After the last ball is in, this part closes the filling hole of a slewing bearing. Measure along the hole's axis from the centre line of the ball track.

The hole is 34 mm, runs level through the inner ring, and ends at the ring's bore at 55. A taper pin (ISO 2339, 8 × 55) comes down through ring and plug at 35 and locks it; the ring's top, flush with the pin's large end, is 25 mm above the hole's axis. The 32 mm balls roll past the inner end in a groove of 16.64 mm arcs. Near the hole the ring's groove is set back 0.4 mm, in an arc about an upright axis at 347.5, so that balls pass without load; the plug must continue that surface. Grease must not leak into the bore, and service has to be able to pull the part out. 500 a year.

The balls pass here unloaded, so the plug needs no hardening. I turn it from heat-treated 42CrMo4 bar and leave it soft, which also lets the pin's seat be drilled and reamed.

It is 33.9 mm in diameter, 0.1 under the hole, and ends flush with the bore at 55. At the other end it stops at 3, and the ball groove is milled across it on the same set-back arc as the ring's, so the two surfaces run on without a step.

The pin's seat crosses at 35 and is 0.03 mm under the pin's size, so that the driven pin grips. A groove at 47 holds a 2 mm O-ring in 1.5 mm of depth to the hole's wall, a squeeze of 25%. An M6 thread in the back face, 8 mm deep, takes a puller and stops short of the pin.

The model, in build123d:

```python
"""Loading plug."""

from math import cos, radians, sin, sqrt, tan
from build123d import *

BORE_R = 262.5
EDGE = 1  # chamfer of machined edges
RACE_R, RACE_Z = 317.5, 65
BALL_D = 32
ARCH_R = 0.52 * BALL_D
BALL_PLAY = 0.02  # at each contact; set by the balls' size grade
RING_GAP = 3
BASE_CIRCLE_R = 282.5
INNER_TOP = 90
PLUG_ANGLE = 270
PLUG_HOLE_D = 34
PLUG_PLAY = 0.1
PLUG_ORING_Z = 47
PLUG_RELIEF, RELIEF_OFFSET = 0.4, 30
PULLER_D, PULLER_THREAD, PULLER_DRILLED = 6, 8, 11.5  # thread to draw the plug
PIN_D = 8
PIN_LENGTH = 55
PIN_TAPER = 1 / 50
PIN_PRESS = 0.03  # once it is driven flush
GROOVE_WIDTH = 2.7
GROOVE_DEPTH = 1.5
SCREWS = {6: (1, 10, 5, 6.6, 11), 10: (1.5, 16, 8, 11, 18), 12: (1.75, 18, 10, 13.5, 20), 16: (2, 24, 14, 17.5, 26),
          20: (2.5, 30, 17, 22, 33)}
POINT = 1 / tan(radians(118 / 2))  # length of a drill's point, by its radius


def polar(r, angle, z=0):
    return (r * cos(radians(angle)), r * sin(radians(angle)), z)


def outline(corners, plane=Plane.XZ):
    """A closed sketch through corners (u, v), or (u, v, radius) where one is rounded."""
    with BuildSketch(plane) as sketch:
        with BuildLine():
            Polyline([c[:2] for c in corners], close=True)
        make_face()
        for u, v, radius in (c for c in corners if len(c) == 3):
            fillet(sketch.vertices().sort_by_distance((u, v, 0))[0], radius)
    return sketch.sketch


def band(r0, r1, z0, z1):
    """The section of a square groove or ring."""
    return outline([(r0, z0), (r1, z0), (r1, z1), (r0, z1)])


def tapped_hole(d, thread, drilled, sink=None):
    """A blind tapped hole from z = 0 down, with its countersink and the drill's point."""
    r, core, mouth = d / 2, round(d - SCREWS[d][0], 1) / 2, (sink or d + EDGE) / 2
    with BuildPart() as hole:
        revolve(outline([(0, 0), (mouth, 0), (r, r - mouth), (r, -thread), (core, -thread), (core, -drilled),
                         (0, -drilled - core * POINT)]), Axis.Z)
    return hole.part


def raceway():
    """The section of the ball track: four arcs, each struck from beyond the ball's centre."""
    offset = (ARCH_R - BALL_D / 2 - BALL_PLAY) / sqrt(2)
    apex, touch = sqrt(ARCH_R**2 - offset**2) - offset, BALL_D / 2 + BALL_PLAY
    centre = Vector(RACE_R, RACE_Z)
    with BuildSketch(Plane.XZ) as sketch:
        with BuildLine():
            for a in range(0, 360, 90):
                ThreePointArc(centre + polar(apex, a), centre + polar(touch, a + 45), centre + polar(apex, a + 90))
        make_face()
    return sketch.sketch


def relieved_track():
    """The ball track where it runs over the plug."""
    with BuildPart() as track:
        revolve(Pos(RELIEF_CENTRE) * Pos(RELIEF_OFFSET - PLUG_RELIEF, 0) * raceway(), Axis(RELIEF_CENTRE, (0, 0, 1)))
    return track.part


def pin_radius(z, under=0):
    """Of the taper pin, or of a seat so much under its size; z = 0 is the inner ring's top."""
    return (PIN_D - under + (PIN_LENGTH + z) * PIN_TAPER) / 2


def pin_section(under=0):
    return outline([(0, 0), *[(pin_radius(z, under), z) for z in (0, -PIN_LENGTH)], (0, -PIN_LENGTH)])


def pin_seat():
    with BuildPart() as seat:
        revolve(pin_section(PIN_PRESS), Axis.Z)
    return seat.part


def facing_centre(r, angle, z):
    """A place on a bore, with z pointing to the slewing axis."""
    return Plane(polar(r, angle, z), x_dir=polar(1, angle + 90), z_dir=polar(-1, angle)).location


PIN_PLACE = Pos(polar(BASE_CIRCLE_R, PLUG_ANGLE, INNER_TOP))
PLUG_PLACE = facing_centre(RACE_R, PLUG_ANGLE, RACE_Z)
RELIEF_CENTRE = polar(-RELIEF_OFFSET, PLUG_ANGLE)

# Along z, from the ball track's centre line toward the bore
back = PLUG_PLACE.inverse()
length, r = RACE_R - BORE_R, (PLUG_HOLE_D - PLUG_PLAY) / 2
with BuildPart() as plug:
    revolve(outline([(0, RING_GAP), (r, RING_GAP), (r, length - EDGE / 2), (r - EDGE / 2, length), (0, length)], Plane.YZ), Axis.Z)
    revolve(band(PLUG_HOLE_D / 2 - GROOVE_DEPTH, r, PLUG_ORING_Z - GROOVE_WIDTH / 2, PLUG_ORING_Z + GROOVE_WIDTH / 2), Axis.Z, mode=Mode.SUBTRACT)
    add(back * relieved_track(), mode=Mode.SUBTRACT)
    add(back * PIN_PLACE * pin_seat(), mode=Mode.SUBTRACT)
    with Locations((0, 0, length)):
        add(tapped_hole(PULLER_D, PULLER_THREAD, PULLER_DRILLED), mode=Mode.SUBTRACT)

result = plug.part
```
